Inside a driven brush roller, a fixed tube holds the gearmotor. This part closes the tube's outer end, holds the motor and carries the roller's outer bearing. Distances are from the tube's end face, outward positive.

- Tube: 60 mm outside, bored 56 mm for 13 mm, with three 4.5 mm radial holes at −6 mm.
- Gearmotor: 42 mm body, front face at +12 mm, pilot 25 x 2 mm, four M4 threads on a 35 mm circle. It must go in from the tube's side.
- Bearing 50 x 65 x 7, from +5 to +12 mm; its outer ring turns. It must not wander.
- Rotating parts begin at +22 mm in front, and a sleeve of 65 mm bore starts at +3 mm.
- Loads: 11 N·m of motor torque, 230 N on the bearing.
- 900 a year; sealed from dust.

Motor and bearing must share one axis, so journal and pilot bore are turned in one clamping, from 6061 bar.

A spigot 12 mm long centres the part in the tube and has three M4 threads for radial screws. A 60 mm collar stops it at the end face. The 43 mm cup lets the 42 mm motor in from behind, up to a 5 mm wall. Four countersunk M4 screws hold it; at 11 N·m each takes 11 / 0.0175 / 4 = 157 N. Their heads are sunk, and the part ends at +17 mm, 5 mm short of the rotating parts.

The bearing's journal leaves 3.5 mm of wall round the cup. Its shoulder is 54 mm across, so it touches only the inner ring. The snap ring's groove begins at +12 mm, level with the solid motor wall, and doesn't weaken the thin cup.

The part in build123d (millimetres):

```python
"""Motor flange. Closes the carrier, holds the gearbox by its face and carries the outer bearing."""

from build123d import *

OUTER_BEARING = (50, 65, 7)
OUTER_BEARING_X = 289
CLIP_GROOVE = 1.6
CLIP_DEPTH = 0.6
CUP_D = 43
CARRIER_D = 60
CARRIER_SEAT_D = 56
CARRIER_SEAT_L = 12
CARRIER_X = 100
CARRIER_L = 184
MOTOR_X = 296
MOTOR_PILOT_D = 25
MOTOR_SCREW_R = 17.5
MOTOR_WALL = 5
SLIP, SNUG = 0.06, 0.02                          # clearances: a pilot, a bearing ring that may slide
C = ("chamfer", 0.5)
UP = (Align.CENTER, Align.CENTER, Align.MIN)
DOWN = (Align.CENTER, Align.CENTER, Align.MAX)


def outline(*corners):
    """A face through corners (x, y); a third item chamfers or rounds that corner."""
    with BuildSketch() as sketch:
        Polygon(*[corner[:2] for corner in corners], align=None)
        for x, y, (kind, size) in (corner for corner in corners if len(corner) == 3):
            (chamfer if kind == "chamfer" else fillet)(sketch.vertices().sort_by_distance((x, y, 0))[0], size)
    return sketch.sketch


def turn(*corners, mode=Mode.ADD):
    """Revolves the section through corners (radius, z) about z."""
    revolve(Plane.XZ * outline(*corners), Axis.Z, mode=mode)


def band(inner_d, outer_d, z, width, mode=Mode.ADD):
    """A plain ring, or a groove."""
    turn((inner_d / 2, z), (outer_d / 2, z), (outer_d / 2, z + width), (inner_d / 2, z + width), mode=mode)


def circle_of(radius, count, z=0, start=0):
    """Places on a bolt circle."""
    return [Rot(0, 0, start + 360 * k / count) * Pos(radius, 0, z) for k in range(count)]


def radial(diameter, z, count=3, start=0):
    """Places round a cylinder, each with its z pointing outward."""
    return [place * Rot(0, 90, 0) for place in circle_of(diameter / 2, count, z, start)]


def holes(places, d, depth, above=0):
    """Holes that run down each place's z."""
    with Locations(*[place * Pos(0, 0, above) for place in places]):
        Cylinder(d / 2, depth + above, align=DOWN, mode=Mode.SUBTRACT)


def countersunk(places, d, head_d, depth):
    holes(places, d, depth)
    with Locations(*places):
        Cone(0, head_d / 2, head_d / 2, align=DOWN, mode=Mode.SUBTRACT)
        Cylinder(head_d / 2, 1, align=UP, mode=Mode.SUBTRACT)


MOTOR_SCREWS = circle_of(MOTOR_SCREW_R, 4, start=45)

start = CARRIER_X + CARRIER_L
spigot, journal, seat, face = (CARRIER_SEAT_D - SLIP) / 2, (OUTER_BEARING[0] - SNUG) / 2, OUTER_BEARING_X - start, MOTOR_X - start
end = face + MOTOR_WALL
with BuildPart() as flange_:
    turn((CUP_D / 2, -CARRIER_SEAT_L, C), (spigot, -CARRIER_SEAT_L, C), (spigot, 0), (CARRIER_D / 2, 0), (CARRIER_D / 2, 2.5, C),
         (journal + 2, 2.5), (journal + 2, seat), (journal, seat), (journal, end, C), (MOTOR_PILOT_D / 2, end),
         (MOTOR_PILOT_D / 2, face, C), (CUP_D / 2, face))
    band(OUTER_BEARING[0] - 2 * CLIP_DEPTH, CARRIER_D, seat + OUTER_BEARING[2], CLIP_GROOVE, Mode.SUBTRACT)
    countersunk([place * Pos(0, 0, end) for place in MOTOR_SCREWS], 4.5, 9, MOTOR_WALL)
    holes(radial(CARRIER_SEAT_D, -CARRIER_SEAT_L / 2), 4, 8)

result = flange_.part
```
